Four of these stand between the 5 mm floor plate and the 5 mm deck of a 22 kg indoor robot and carry everything above, with up to 200 N of push or pull along each; at 1,000 robots that makes 4,000 a year. Between the plates lies a battery 70 mm high with 6 mm foam pads under and over it, to be squeezed by 1 mm in all, and its flank slides past two of the posts 8.5 mm from their centre lines. M6 x 16 screws come through both plates on the post's axis, and on the two rear posts a bar that holds the battery pulls with about 41 N on an M4 stud, which enters 5 mm deep, square to the axis, 53 mm above the floor plate.

Pack and pads make 82 mm, less 1 mm of squeeze, so the post is 81 mm long. I saw it from 16 mm square 6061 bar. The flat sides guide the battery with 0.5 mm to spare, and give the bar a square seat.

Each end is tapped M6, 14 mm deep, for the 11 mm of screw that comes through a 5 mm plate. The thread leaves 5 mm of wall. The weakest section, across the M4 hole, is about 210 mm², so 200 N makes less than 1 MPa: the battery and the threads set the size, not the load.

The cross hole is M4, tapped 9 mm deep and drilled 12 mm, so it stays blind in the 16 mm bar. At 53 mm up it also misses the upper end hole. All four posts get it, although only two use it, so there is one piece to make and no wrong one to fit.

The model, in CadQuery:

```python
"""Post."""

import math
import cadquery as cq

UP = (0, 0, 1)
DOWN = (0, 0, -1)
FORE = (-1, 0, 0)
CHASSIS_Z = 100
CHASSIS_T = 5
POST_S = 16
POST_L = 81
BAR_Z = 158
POST_TAPPED, POST_DRILLED, TAP_DEPTH, DRILL_DEPTH = 14, 18, 9, 12


def at(point, axis=UP):
    """A place with its z along the axis."""
    return cq.Plane(origin=point, normal=axis).location


def turned(*outline):
    """The solid that an outline of radius, height sweeps about z."""
    return cq.Workplane("XZ").polyline(outline).close().revolve(360, (0, 0, 0), (0, 1, 0))


def tapped(point, axis, d, pitch, depth=TAP_DEPTH, drilled=DRILL_DEPTH):
    """A blind tapped hole, with the drill's point."""
    core = (d - pitch) / 2
    hole = turned(
        (0, 0),
        (d / 2, 0),
        (d / 2, depth),
        (core, depth),
        (core, drilled),
        (0, drilled + core * math.tan(math.radians(20))),
    )
    return cq.Workplane(obj=hole.val().moved(at(point, axis)))


POST_CROSS = (POST_S / 2, 0, BAR_Z - CHASSIS_Z - CHASSIS_T)

post = (
    cq.Workplane("XY")
    .box(POST_S, POST_S, POST_L, centered=(True, True, False))
    .cut(tapped((0, 0, 0), UP, 6, 1, POST_TAPPED, POST_DRILLED))
    .cut(tapped((0, 0, POST_L), DOWN, 6, 1, POST_TAPPED, POST_DRILLED))
    .cut(tapped(POST_CROSS, FORE, 4, 0.7))
)

result = post
```
